A lamp board 74 mm across, giving off up to 12 W, is screwed up against the flat underside of an aluminium plate in an outdoor drone, and something must carry its heat across the joint. From the board's centre, four M2.5 screws at (±14.5, ±14.5) mm clamp the two together. Four more screws at (±15, ±26) mm hold the plate alone, with heads 5.5 mm across and 2.4 mm high that stand in the joint and pass through 7 mm holes in the board. The lamp's plug rises from the board through a 17 × 8 mm window in the plate, centred at (0, 27) mm. Yearly need: 4,000.

Two flat faces that are never quite flat need a soft filler over as much of the board as possible. I cut a 74 mm disc, the board's full size, from filled silicone sheet with a steel-rule die, which makes outline and holes in one stroke.

The sheet is 0.5 mm thick. Over roughly 4,000 mm² and at an assumed 1 W/m K, 12 W spread evenly would cost 12 × 0.0005 / (1 × 0.004) = 1.5 K; the real drop under each emitter will be higher and has to be measured.

The four clamping screws pass through 2.8 mm holes, so the pad is pressed right up to them. The other four heads get 7 mm holes: they bear on metal, and don't hold the board off. A 17 × 8 mm window lets the plug through.

The model, in CadQuery:

```python
"""Thermal pad."""

import cadquery as cq

CLEAR_M25 = 2.8
PLATE_SCREWS = [(x, y) for x in (-15, 15) for y in (-26, 26)]
LAMP_PLUG = (0, 27)
LAMP_WINDOW = (17, 8)
LAMP_D = 74
PAD_T = 0.5
LAMP_SCREWS, HEAD_HOLE = [(x, y) for x in (-14.5, 14.5) for y in (-14.5, 14.5)], 7  # the plate's own screws bear on metal, through wide holes in pad and board


def lamp_holes(plate_screw, lamp_screw):
    """The screws' holes and the plug's window, which heat spreader and pad share."""
    return (
        cq.Sketch()
        .push([LAMP_PLUG])
        .rect(*LAMP_WINDOW)
        .reset()
        .vertices()
        .fillet(2)
        .reset()
        .push(PLATE_SCREWS)
        .circle(plate_screw / 2)
        .reset()
        .push(LAMP_SCREWS)
        .circle(lamp_screw / 2)
        .reset()
    )


holes = cq.Workplane("XY").placeSketch(lamp_holes(HEAD_HOLE, CLEAR_M25)).extrude(PAD_T)
pad = cq.Workplane("XY").circle(LAMP_D / 2).extrude(PAD_T).cut(holes)

result = pad
```
